- Closes the top of a pallet lift's frame, so that nobody reaches in from above while the pallet stays in view.
- Datum: centre of the frame's flat top, x across, y to the rear.
- The aluminium frame measures 525 x 650 mm outside; nothing may overhang it.
- It has 2.7 mm pilot holes for 3.5 mm tapping screws at (0, -314.5), (±219.5, -314.5), (±252, -279), (±252, 0), (±252, 282) and (±242.5, 317).
- Load: its own weight and the occasional hand.
- Dry hall, 10 to 40 °C, assembled at about 20 °C.
- 200 a year.

The panel must be clear and take knocks at its screw holes, where acrylic cracks easily. I use 4 mm polycarbonate sheet, cut to the frame's full 525 x 650 mm with 5 mm corner radii. At 1.2 g/cm³ it weighs 1.6 kg.

Routing and drilling on a vacuum table gives the outline and all eleven holes in one clamping, with no tool to pay for.

The holes are 5 mm for 3.5 mm screws. Polycarbonate grows about 42 millionths per kelvin more than aluminium. The farthest hole is 399 mm from the centre, so 20 K moves it 0.34 mm against the frame. The hole leaves 0.75 mm all round. The rear holes lie nearest the edge, with 5.5 mm of sheet outside them.

The model, in build123d:

```python
"""Top panel."""

from build123d import *

SIDES = (-1, 1)
CUT = Mode.SUBTRACT
GRID = 40
SKIN = 1.8
SLOT_W, LIP = 8.2, 4.5
FRAME_SLOT = [(SLOT_W / 2, LIP), (6.1, LIP), (6.1, SKIN), (11.3, SKIN), (11.3, 7.3), (7.1, 11.5)]
WIDTH = 525
DEPTH = 650
SLOT_X, SLOT_Y = (WIDTH - GRID) / 2, (DEPTH - GRID) / 2
PANEL_T = 4
PANEL_R = 5
LID_HOLE_D = 5
LID_X, LID_Y, LID_RAIL_YS = SLOT_X + 9.5, SLOT_Y + 9.5, (-279, 0)
PLUG_OFFSET = 3
SLOT_PLUG_Y = DEPTH / 2 - (LIP + FRAME_SLOT[-1][1]) / 2
LID_RAIL_SCREWS = [(0, -LID_Y)] + [(s * LID_X, y) for s in SIDES for y in LID_RAIL_YS]
LID_PLUG_SCREWS = [(s * x, y) for s in SIDES for x, y in (
    (LID_X, DEPTH / 2 - GRID - PLUG_OFFSET), (WIDTH / 2 - GRID - PLUG_OFFSET, -LID_Y), (SLOT_X, SLOT_PLUG_Y))]
SOCKET_WINDOW = (104, 62)
width = WIDTH
height = DEPTH
holes = LID_RAIL_SCREWS + LID_PLUG_SCREWS
hole_d = LID_HOLE_D
window = None

with BuildPart() as pane:
    with BuildSketch():
        RectangleRounded(width, height, PANEL_R)
        with Locations(*holes):
            Circle(hole_d / 2, mode=CUT)
        if window:
            with Locations(window):
                RectangleRounded(*SOCKET_WINDOW, PANEL_R, mode=CUT)
    extrude(amount=PANEL_T)

result = pane.part
```
